In a two-jaw pneumatic gripper, this part turns the piston's stroke into jaw travel, both ways. Datum: middle of its lower end, z up along the rod axis, mm.

- Jaws, left and right: each moves 0.8 for every 1 of stroke. Each has a slanted T-slot, 14.5 wide with a 7 neck. Measured square to the slope from the datum, the neck's lips lie between 0.75 and 4.47, the slot's outer wall at 9.53.
- Stroke 12.5. The head must enter a pocket 41x17, corners R3.5, whose roof is at z 22.8.
- Bearing: Ø13 bore, z 22.8 to 39, with a rubber rod seal that passes over the rod's end at assembly.
- Piston: pocket 13x11, corners R2.5, z 39 to 42; an M6 screw enters 9.5 from above. The oval piston must not turn.
- Load: 1,564 N down, 653 N up; one jaw may take it all.
- Greased, dry hall; 1,200 a year.

Sliding under load calls for a hard skin on a tough core: 16MnCr5, case-hardened, with slides, rod and flats ground. The head is milled from flat bar and the rod turned on the same piece, so no joint carries the side force of a single jaw.

The ratio sets the slope, atan 0.8 = 38.7°. The head is 38 x 14 x 10 mm, with a core in the middle and a slide at each side, joined by 6 mm webs. An upward pull on one jaw loads a web with 653/sin 38.7° = 1,044 N, a downward push with 1,564/sin 38.7° = 2,501 N. Over 6 x 12.8 mm that is a mean of 14 MPa in tension and 33 MPa in compression.

The slides' ends are chamfered by 0.6 mm to enter the jaws. The rod is 12.94 mm, for 0.06 mm of play in its bore. Two flats, 10.94 mm apart, clock the piston. They begin and end in 30° ramps, so the seal passes over them uncut.

CAD program (CadQuery, mm):

```python
"""Wedge hook. Origin in the middle of the head's tip."""

from math import atan, cos, degrees, radians, sin, tan
import cadquery as cq

LEAD = 0.3
DRILL_POINT = 140
SEAL_RAMP = 30  # degrees, on the edges that a seal passes
TAP_DRILL = {1.6: 1.25, 2.5: 2.05, 3: 2.5, 4: 3.3, 5: 4.2, 6: 5.1}
ROD_TAP = (6, 11.5, 13.5)
JAW_STROKE = 10
PISTON_STROKE = 12.5
RATIO = JAW_STROKE / PISTON_STROKE
SLOPE = degrees(atan(RATIO))
WEDGE_L = 38
WEDGE_W = 14
WEDGE_H = 10
WEB_W = 6
CORE_AT, HOOK_AT, SLIDE_AT = 0.5, 4.5, 9.5  # the three slanted faces, measured square to the slope from the tip's middle
SLIDE_LEAD = 0.6
ROD_BORE, ROD_TOP, ROD_LEAD = 13, 42, 0.5
ROD_D = ROD_BORE - 0.06
PILOT_W = 11
FLATS_W, FLATS_L = PILOT_W - 0.06, 3.3
SIDES = (1, -1)


def ramp_length(lead):
    return lead / tan(radians(SEAL_RAMP))


def point_length(d):
    return d / 2 / tan(radians(DRILL_POINT / 2))


def tap(size, length, depth, lead=LEAD):
    """A tapped hole down from the origin, with a 45 degree lead-in, that ends in the drill's point."""
    r, core = size / 2, TAP_DRILL[size] / 2
    return (
        cq.Workplane("XZ")
        .polyline([
            (0, 0), (r + lead, 0), (r, -lead), (r, -length),
            (core, -length), (core, -depth), (0, -depth - point_length(2 * core)),
        ])
        .close()
        .revolve(360, (0, 0), (0, 1))
    )


def slope_plane(tip, side=1):
    """A section through the wedge hook's slide: z runs along the slope, x square to it and outward."""
    s, c = sin(radians(SLOPE)), cos(radians(SLOPE))
    return cq.Plane(origin=tip, xDir=(side * c, 0, -s), normal=(side * s, 0, c))


def wedge_outline():
    """The head from the side (x, z), counter-clockwise."""
    foot = SLIDE_AT / cos(radians(SLOPE))
    right = [(foot, 0), (WEDGE_L / 2, (WEDGE_L / 2 - foot) / RATIO), (WEDGE_L / 2, WEDGE_H)]
    return right + [(-x, z) for x, z in reversed(right)]


def slide_end():
    """The end of the right slide that enters the jaw first (x, z), counter-clockwise."""
    return [*wedge_outline()[1:3], (HOOK_AT / cos(radians(SLOPE)) + RATIO * WEDGE_H, WEDGE_H)]


def on_slide_end(edge):
    """Whether an edge borders a slide's end on one of the head's two cheeks."""
    c = edge.Center()
    return abs(c.y) > WEDGE_W / 2 - 0.01 and abs(c.x) > slide_end()[-1][0] and c.z > slide_end()[0][1]


wedge = cq.Workplane("XZ").polyline(wedge_outline()).close().extrude(WEDGE_W / 2, both=True)
for side in SIDES:
    wedge = wedge.cut(
        cq.Workplane(slope_plane((0, 0, 0), side))
        .pushPoints([((CORE_AT + HOOK_AT) / 2, j * WEDGE_W / 2) for j in SIDES])
        .rect(HOOK_AT - CORE_AT, WEDGE_W - WEB_W)
        .extrude(WEDGE_L, both=True)
    )
wedge = wedge.edges().filter(on_slide_end).chamfer(SLIDE_LEAD)

rod = (
    cq.Workplane("XZ")
    .polyline([
        (0, WEDGE_H), (ROD_D / 2, WEDGE_H), (ROD_D / 2, ROD_TOP - ramp_length(ROD_LEAD)),
        (ROD_D / 2 - ROD_LEAD, ROD_TOP), (0, ROD_TOP),
    ])
    .close()
    .revolve(360, (0, 0), (0, 1))
)
wedge = wedge.union(rod)

# The flats begin and end in ramps for the rod seal
y, z, rise = FLATS_W / 2, ROD_TOP - FLATS_L, (WEDGE_W - FLATS_W) / 2
flat = (
    cq.Workplane("YZ")
    .polyline([
        (y + rise, z - ramp_length(rise)), (y + rise, ROD_TOP), (y - LEAD, ROD_TOP),
        (y, ROD_TOP - ramp_length(LEAD)), (y, z),
    ])
    .close()
    .extrude(ROD_D, both=True)
)
wedge = wedge.cut(flat).cut(flat.mirror("XZ"))
wedge = wedge.cut(tap(*ROD_TAP).translate((0, 0, ROD_TOP)))

result = wedge
```
